The back panel of a robot's chest is taken off often for service. Near its top it is screwed to two of these blocks, which hang under a horizontal plywood rib. 4 a year.

Interfaces, from the rib's underside and the back panel's inner face:
- the panel is 3 mm thick and upright; an M4 × 12 screw with a 0.8 mm washer comes through it 10 mm below the rib
- the rib is 6 mm thick, and another panel is glued flat on top of it
- the rib has a slot of 20.4 × 6.4 mm, long side parallel to the panel, its middle 14 mm in from the panel

A slap on a button in the panel pushes inward with 40 N. The screw must survive being undone many times.

The block is 20 × 20 mm and 16 mm high, enough to surround a screw 10 mm below the rib. It is printed in ABS and glued under the rib.

Plastic threads wear out with repeated use, so the screw goes into a heat-set M4 insert. Its hole is 5 mm across and 10 mm deep, 2 mm more than the insert, which leaves room for the screw's tip and melted plastic.

A tongue, 20 × 6 mm and 5 mm high, fits the rib's slot. It sets the block in place without measuring and takes the 40 N push, so the glue isn't sheared alone. At 5 mm it stays below the rib's top, where the next panel lies. The block is printed on its side, so that the push runs along the layers and not across them.

CAD program (FreeCAD, mm):

```python
"""Square block, drawn upside down: z = 0 is the rib's underside and z points down from it; y = 0 is the back panel's inner face and y points out of the chest."""

import math
import FreeCAD as App
import Part
from FreeCAD import Vector

INSERT_HOLE = 5
INSERT_DEEP = 10
BLOCK, BLOCK_HOLE_Z, TONGUE = (20, 20, 16), 10, (14, 6, 5)  # screw blocks for the backs; a tongue (place, width, height) sets each in its rib


def sin(angle):
    return math.sin(math.radians(angle))


def cos(angle):
    return math.cos(math.radians(angle))


def tan(angle):
    return math.tan(math.radians(angle))


def leaning_block(length, deep, face, holes=()):
    """It stands on z = 0; its face rises from the origin through these points (y, z), as the panels that it meets do. One with screw holes has a tongue."""
    section = [(0, 0), *face, (-deep, face[-1][1]), (-deep, 0), (0, 0)]
    wire = Part.makePolygon([Vector(-length / 2, y, z) for y, z in section])
    block = Part.Face(wire).extrude(Vector(length, 0, 0))
    corners = [Vector(0, y, z) for y, z in ((0, 0), face[-1])]
    edges = [e for e in block.Edges if any(e.CenterOfMass.distanceToPoint(p) < 1e-6 for p in corners)]
    block = block.makeChamfer(1.2, edges)
    if holes:
        place, width, height = TONGUE
        tongue = Part.makeBox(length, width, height, Vector(-length / 2, -place - width / 2, -height))
        block = block.fuse(tongue).removeSplitter()
        for point, direction in holes:
            block = block.cut(Part.makeCylinder(INSERT_HOLE / 2, INSERT_DEEP, point, -direction))
    return block


def leaning(high, lean):
    return [(-high * tan(lean), high)]


def block_hole(lean):
    return Vector(0, -BLOCK_HOLE_Z * tan(lean), BLOCK_HOLE_Z), Vector(0, cos(lean), sin(lean))


result = leaning_block(*BLOCK[:2], leaning(BLOCK[2], 0), [block_hole(0)])
Part.show(result)
```
